Two of these shafts in a robot reducer turn a gear's motion into the orbit of two discs. Datum: the plane between the discs, z = 0; the output side is negative.

- Discs: 11 mm of room each side of z = 0, orbiting 1.25 mm in opposite directions, on 4 mm needles in 32 mm bores; diametral play 0.003.
- Washers 1 mm thick at z = ±11 to ±12, then tapered bearing cones, 15 bore x 11.
- Gear: z = −38.5 to −31.5, with a hub 6 wide between two 15 x 1 shaft circlips. Its hole has a ten-tooth spline, module 1.25, 25° flanks, 12.5 / 15 mm, and one taller tooth, 1.3 wide, reaching in to radius 5.4. That tooth must line up with the output-side eccentric.
- The front cone goes on over the gear end.
- Ends: within z = −43 and +33.
- Torque 5 N m, 25 in a stop; up to 5 kN at each eccentric, once a turn, and 25 in a stop; 600 rpm.
- 24,000 a year.

The eccentrics are raceways, so the shaft is forged in 16MnCr5, case hardened and ground. Each eccentric is 32 − 8 − 0.003 = 23.997 across. A 21 mm waist, 0.9 wide, lies below both of them and separates their ground surfaces.

The journals are 15.01, for a press fit in the cones. The spline's tips are only 14.75, so the front cone slides over them. Behind the spline an 11.8 neck gives the hob room to run out; at 25 N m its shear stress is 16 × 25 / (π × 0.0118³) = 77 MPa.

One spline gap is cut deeper, to radius 5.2, for the gear's tall tooth. The gear then fits in one position only, and both cranks run in phase. A flat at the rear end, in line with that gap and the front eccentric, clocks the shaft in every fixture.

Reliefs at the journal shoulders let the washers seat square. Centres in both ends carry the shaft.

The model, in build123d:

```python
"""Crankshaft. Here the plane between the discs, the brief's z = 0, lies at z = 43; the output side is still toward -z."""

import math
from build123d import *

EDGE, SMALL_EDGE = 0.5, 0.3  # chamfers on edges and lead-ins
DRILL_POINT = 118
THROW = 1.25
MESH_FRONT, MESH_REAR = 32, 54  # discs and eccentrics lie between these
MESH_W = MESH_REAR - MESH_FRONT
MESH_MID = (MESH_FRONT + MESH_REAR) / 2
DISC_BORE_D = 32  # outer raceway of the needles
TAPER_BORE = 15
CLIP_GROOVE_D = 14.3
CLIP_GROOVE_W = 1.1
GEAR_FRONT = 4.5
GEAR_W = 7
GEAR_RECESS = 0.5
HUB_FRONT, HUB_REAR = GEAR_FRONT + GEAR_RECESS, GEAR_FRONT + GEAR_W - GEAR_RECESS
SPLINE_TEETH, SPLINE_MODULE, SPLINE_ANGLE, SPLINE_SHIFT, SPLINE_THINNING = 10, 1.25, 25, 1.05, 0.35
SPLINE_D = 14.75  # the tip diameter of a 15 x 1.25 spline to DIN 5480; the flanks are at 25°, not that standard's 30°
SPLINE_FRONT = 1
SPLINE_REAR = 13.2
SPLINE_NECK_D, SPLINE_NECK_REAR = 11.8, 17.5  # room for the hob to run out
MASTER_GAP_W, MASTER_GAP_R, MASTER_GAP_REAR = 1.5, 5.2, 12.5
DATUM_FLAT_R, DATUM_FLAT_L = 6, 2.5  # at the rear end; it clocks the spline and both eccentrics in every fixture
JOURNAL_D = 15.01  # m5, in the cones
JOURNAL_FRONT, CRANK_REAR = 21.7, 69
JOURNAL_RELIEF_D, JOURNAL_RELIEF_W = 14.4, 0.7
WAIST_D, WAIST_W = 21, 0.9  # between the eccentrics
CENTRE_D, CENTRE_MOUTH_D, CENTRE_L = 2, 4.25, 4  # DIN 332-A
NEEDLE_D = 4
NEEDLE_PLAY = 0.003  # set by needles in grades of 0.002; each 0.01 would cost a whole arcmin at the output
ECCENTRIC_D = DISC_BORE_D - 2 * NEEDLE_D - NEEDLE_PLAY


def chamfered(*corners):
    """The points of a half section from its corners: (r, z), or (r, z, chamfer)."""
    points = []
    for k, (r, z, *edge) in enumerate(corners):
        if not edge:
            points.append((r, z))
            continue
        for r1, z1, *_ in (corners[k - 1], corners[(k + 1) % len(corners)]):
            share = edge[0] / math.hypot(r1 - r, z1 - z)
            points.append((r + (r1 - r) * share, z + (z1 - z) * share))
    return points


def half_section(*corners):
    with BuildSketch(Plane.XZ) as section:
        Polygon(*chamfered(*corners), align=None)
    return section.sketch


def point_length(d):
    return d / 2 / math.tan(math.radians(DRILL_POINT / 2))


def gap_flank(module, teeth, shift, thinning, angle):
    """One side of the tooth gap on +x, as the hob generates it: the points of the root fillet, and those of the involute."""
    pitch_r, slope, corner_r = module * teeth / 2, math.radians(angle), module / 5
    floor = (shift - 1.25) * module
    flat = (math.pi / 4 - 1.25 * math.tan(slope)) * module + thinning / 2 - corner_r * math.tan(math.pi / 4 - slope / 2)

    def rolled(height, across, normal):
        contact = -height * math.tan(normal)
        turn = (across - contact) / pitch_r
        return (pitch_r + height) * math.cos(turn) - contact * math.sin(turn), (pitch_r + height) * math.sin(turn) + contact * math.cos(turn)

    normals = [(math.pi / 2 - slope) * k / 4 for k in range(5)]
    corner = [(floor + corner_r * (1 - math.cos(n)), flat + corner_r * math.sin(n), n) for n in normals]
    height, across, normal = corner[-1]
    flank = [rolled(*corner[-1])]
    while math.hypot(*flank[-1]) < pitch_r + (shift + 1.02) * module:
        height, across = height + module / 8, across + module / 8 * math.tan(slope)
        flank.append(rolled(height, across, normal))
    return [rolled(*p) for p in corner], flank


def tooth_gap(module, teeth, shift, thinning, angle, blank_d):
    root, flank = gap_flank(module, teeth, shift, thinning, angle)
    flank = flank[: next(k for k, p in enumerate(flank) if math.hypot(*p) > blank_d / 2 + module / 50) + 1]
    x, y = flank[-1]
    with BuildSketch() as gap:
        with BuildLine():
            Spline(*root)
            Spline(*flank)
            Line((x, y), (x + module, y))
            mirror(about=Plane.XZ)
            Line((x + module, y), (x + module, -y))
            ThreePointArc(root[0], (math.hypot(*root[0]), 0), (root[0][0], -root[0][1]))
        make_face()
    return gap.sketch


def spline_gap(play=0):
    return tooth_gap(SPLINE_MODULE, SPLINE_TEETH, SPLINE_SHIFT, SPLINE_THINNING - play, SPLINE_ANGLE, TAPER_BORE)


spline_r, journal_r, relief_r = SPLINE_D / 2, JOURNAL_D / 2, JOURNAL_RELIEF_D / 2
eccentric_w = (MESH_W - WAIST_W) / 2
cone_l = (CENTRE_MOUTH_D - CENTRE_D) / 2 / math.tan(math.radians(30))
gap = spline_gap()
with BuildPart() as crank:
    revolve(half_section(
        (0, SPLINE_FRONT), (spline_r, SPLINE_FRONT, SMALL_EDGE), (spline_r, SPLINE_REAR), (SPLINE_NECK_D / 2, SPLINE_REAR),
        (SPLINE_NECK_D / 2, SPLINE_NECK_REAR), (journal_r, JOURNAL_FRONT),
        (journal_r, MESH_FRONT - JOURNAL_RELIEF_W), (relief_r, MESH_FRONT - JOURNAL_RELIEF_W), (relief_r, MESH_FRONT), (WAIST_D / 2, MESH_FRONT),
        (WAIST_D / 2, MESH_REAR), (relief_r, MESH_REAR), (relief_r, MESH_REAR + JOURNAL_RELIEF_W), (journal_r, MESH_REAR + JOURNAL_RELIEF_W),
        (journal_r, CRANK_REAR, EDGE), (0, CRANK_REAR)), Axis.Z)
    for x, z in ((THROW, MESH_FRONT), (-THROW, MESH_REAR - eccentric_w)):
        with BuildSketch(Plane.XY.offset(z)):
            with Locations((x, 0)):
                Circle(ECCENTRIC_D / 2)
        extrude(amount=eccentric_w)
    rims = [e for e in crank.edges().filter_by(GeomType.CIRCLE) if abs(e.radius - ECCENTRIC_D / 2) < 0.01]
    chamfer([e for e in rims if abs(e.arc_center.Z - MESH_MID) > WAIST_W], SMALL_EDGE)

    # Spline, with its master gap and the datum flat in line with the front eccentric; circlip grooves; centres
    with BuildSketch():
        with PolarLocations(0, SPLINE_TEETH):
            add(gap)
    extrude(amount=SPLINE_REAR, dir=(0, 0, 1), mode=Mode.SUBTRACT)
    with BuildSketch(Plane.YZ.offset(MASTER_GAP_R)):
        SlotOverall(2 * MASTER_GAP_REAR, MASTER_GAP_W, rotation=90)
    extrude(amount=journal_r, mode=Mode.SUBTRACT)
    with Locations((DATUM_FLAT_R, 0, CRANK_REAR)):
        Box(journal_r, JOURNAL_D, DATUM_FLAT_L, align=(Align.MIN, Align.CENTER, Align.MAX), mode=Mode.SUBTRACT)
    for z in (HUB_FRONT - CLIP_GROOVE_W, HUB_REAR):
        revolve(half_section((CLIP_GROOVE_D / 2, z), (journal_r, z), (journal_r, z + CLIP_GROOVE_W), (CLIP_GROOVE_D / 2, z + CLIP_GROOVE_W)), Axis.Z, mode=Mode.SUBTRACT)
    for z, way in ((SPLINE_FRONT, 1), (CRANK_REAR, -1)):
        centre = [(0, 0), (CENTRE_MOUTH_D / 2, 0), (CENTRE_D / 2, cone_l), (CENTRE_D / 2, CENTRE_L), (0, CENTRE_L + point_length(CENTRE_D))]
        revolve(half_section(*[(r, z + way * depth) for r, depth in centre]), Axis.Z, mode=Mode.SUBTRACT)

result = crank.part
```
